Two guides on the robot arm hold its thick torch cable and turn with it. You design the lower half, which swivels. Heights are from the underside of the saddle on the arm; y is across the cable.

It turns on a flat washer, 55 mm across, with its top at height 27. A shoulder screw on the pivot axis holds it down: 8 mm across, its shoulder from height 20 to 40, with a 13 mm head 5.5 high above that.

The cable's axis crosses the pivot's at height 81. The cable lies in a closed bush with a 55.8 mm waist, 28.2 mm between its flanges. The cable's ends are already fitted, so the bush must go in from above. A cap closes the guide at the height of the cable's axis, with M5 screws at y -44 and 37.

Expect up to 100 N of sideways pull, swivelling of some 45°, and spatter. The limb beneath is painted and mustn't be scratched. 300 a year.

The bush has to go in from above, so the guide is split at the cable's axis and this half is an open cradle. Its outline is the same through its whole 28 mm width, which suits milling from a nylon block. At 300 a year a mould would be slow to pay back. PA6 turns on the washer without grease and is soft against paint.

The cradle is half of a 56 mm bore, 0.1 mm clear of the bush all round. Its 28 mm width leaves 0.2 mm between the flanges, so the bush can't wander.

The foot is 48 mm long in y and narrows from the wider top. A pull of 100 N at the cable's axis, 54 mm above the washer, tips it with 5.4 N m, and the broad foot takes that rather than the screw alone.

The pivot's bore is 8.05 mm. A 14 mm counterbore ends at height 39.85, so the screw clamps on its shoulder and leaves 0.15 mm of play. Its head stays 7.5 mm below the cradle. The M5 threads are 15 mm deep, as nylon needs.

The part in CadQuery (millimetres):

```python
"""Cable guide. x is the height above the saddle's underside, and z runs along the cable."""

import cadquery as cq

PITCH = {3: 0.5, 4: 0.7, 5: 0.8, 6: 1, 8: 1.25, 10: 1.5, 12: 1.75}
PLAY = 0.05

SADDLE_T = 5
SWIVEL_HIGH = 15  # the stepped plate on the saddle
THRUST_HIGH = 7  # the washer on which the guide turns

GUIDE_PIVOT = SADDLE_T + SWIVEL_HIGH
foot = GUIDE_PIVOT + THRUST_HIGH
rise = 81
w = 28
bore = 56
pivot = 8
pivot_length = 20
end_play = 0.15
screws = (-44, 37)
flanks = [(-15, 45), (-43, 33), (foot - rise, 24), (foot - rise, -24), (-43, -33), (-20, -51)]  # the outline's corners, from the cable's axis


def tapped(places, d, depth):
    """Blind threads, drilled three pitches deeper."""
    core, end = (d - PITCH[d]) / 2, depth + 3 * PITCH[d]
    tool = (
        cq.Workplane("XY")
        .polyline([(0, 0), (0, d / 2), (-depth, d / 2), (-depth, core), (-end, core), (-end - 0.36 * core, 0)])
        .close()
        .revolve(360, (0, 0), (1, 0))
    )
    return [tool.translate(p) for p in places]


guide = (
    cq.Workplane("XY", origin=(rise, 0, 0))
    .polyline([(0, flanks[0][1]), *flanks, (0, flanks[-1][1])])
    .close()
    .extrude(w / 2, both=True)
    .edges("|Z")
    .edges(cq.selectors.BoxSelector((foot + 1, -60, -1), (rise - 1, 60, 1)))
    .fillet(12)
)
guide = guide.cut(cq.Workplane("XY", origin=(rise, 0, 0)).circle(bore / 2).extrude(w, both=True))

guide = (
    guide.copyWorkplane(cq.Workplane("YZ", origin=(rise, 0, 0)))
    .cboreHole(pivot + PLAY, 14, rise - GUIDE_PIVOT - pivot_length + end_play)
)

for thread in tapped([(rise, y, 0) for y in screws], 5, 15):
    guide = guide.cut(thread)

result = guide
```
